Under a drone's body hangs a tray that carries a 9 kg battery on top and a 10 kg instrument below, together up to 350 N when the aircraft climbs at 1.8 g. Measured from its centre, with x lengthwise, it is held by four posts with M5 threads at (±77, ±71) mm; the instrument hangs on four steel inserts at (±12.5, ±37.5), with 8.06 mm shanks pressed in from above and 11 mm heads, and the battery lies on two rubber pads, 18 mm long in x and 128 mm wide, centred at x = ±72. It works outdoors, every gram counts, and 100 are needed a year.

A flat plate does this job, because the pads lie almost in line with the posts and only the instrument bends the middle. I choose 3 mm 7075-T6, cut by laser. The four insert holes are then drilled and reamed to 8 mm in a jig, since a press fit of 0.06 mm needs a true bore. Bare 7075 pits outdoors, most of all against steel, so the plate is anodised after reaming and before the inserts go in; a layer of 10 µm narrows the bores by only about 0.01 mm.

The outline is 166 × 154 mm, which leaves 3.25 mm of metal outside the 5.5 mm post holes. Two windows and a waist take out mass: 21 × 104 mm on one side of the inserts, 36 × 90 mm on the other. Both stay clear of the pads.

The weakest place is beside the wider window, where the waist leaves 2 × 15 mm. At 1.8 g the instrument puts 88 N on each pair of posts. With 49 mm of lever that is 4.3 N m on 30 × 3² / 6 = 45 mm³, or 96 MPa; the battery adds about 9 MPa. The alloy yields at about 500 MPa.

CAD program (CadQuery, mm):

```python
"""Tray."""

import cadquery as cq

CORNERS = [(-1, -1), (1, -1), (1, 1), (-1, 1)]  # front left, rear left, rear right, front right
M5_CLEAR = 5.5
TRAY_T = 3
TRAY_POST = (77, 71)
TRAY_OUTLINE = [(-83, 77), (-17, 77), (8, 60), (52, 60), (70, 77), (83, 77)]
TRAY_WINDOWS = [(-50, 21, 104), (40, 36, 90)]  # middle, length, width
PAYLOAD_SCREW = (12.5, 37.5)                # four M5 on 25 x 75 under the centre of gravity
INSERT_D = 8


def four(x, y):
    return [(sx * x, sy * y) for sx, sy in CORNERS]


TRAY_POSTS = four(*TRAY_POST)

tray = (
    cq.Workplane("XY")
    .polyline([(x, -y) for x, y in TRAY_OUTLINE] + TRAY_OUTLINE[::-1])
    .close()
    .extrude(TRAY_T)
    .edges("|Z")
    .fillet(4)
)

for x, length, width in TRAY_WINDOWS:
    window = (
        cq.Workplane("XY")
        .center(x, 0)
        .rect(length, width)
        .extrude(TRAY_T)
        .edges("|Z")
        .fillet(6)
    )
    tray = tray.cut(window)

tray = (
    tray.faces(">Z")
    .workplane(origin=(0, 0, TRAY_T))
    .pushPoints(TRAY_POSTS)
    .hole(M5_CLEAR)
    .faces(">Z")
    .workplane(origin=(0, 0, TRAY_T))
    .pushPoints(four(*PAYLOAD_SCREW))
    .hole(INSERT_D)
)

result = tray
```
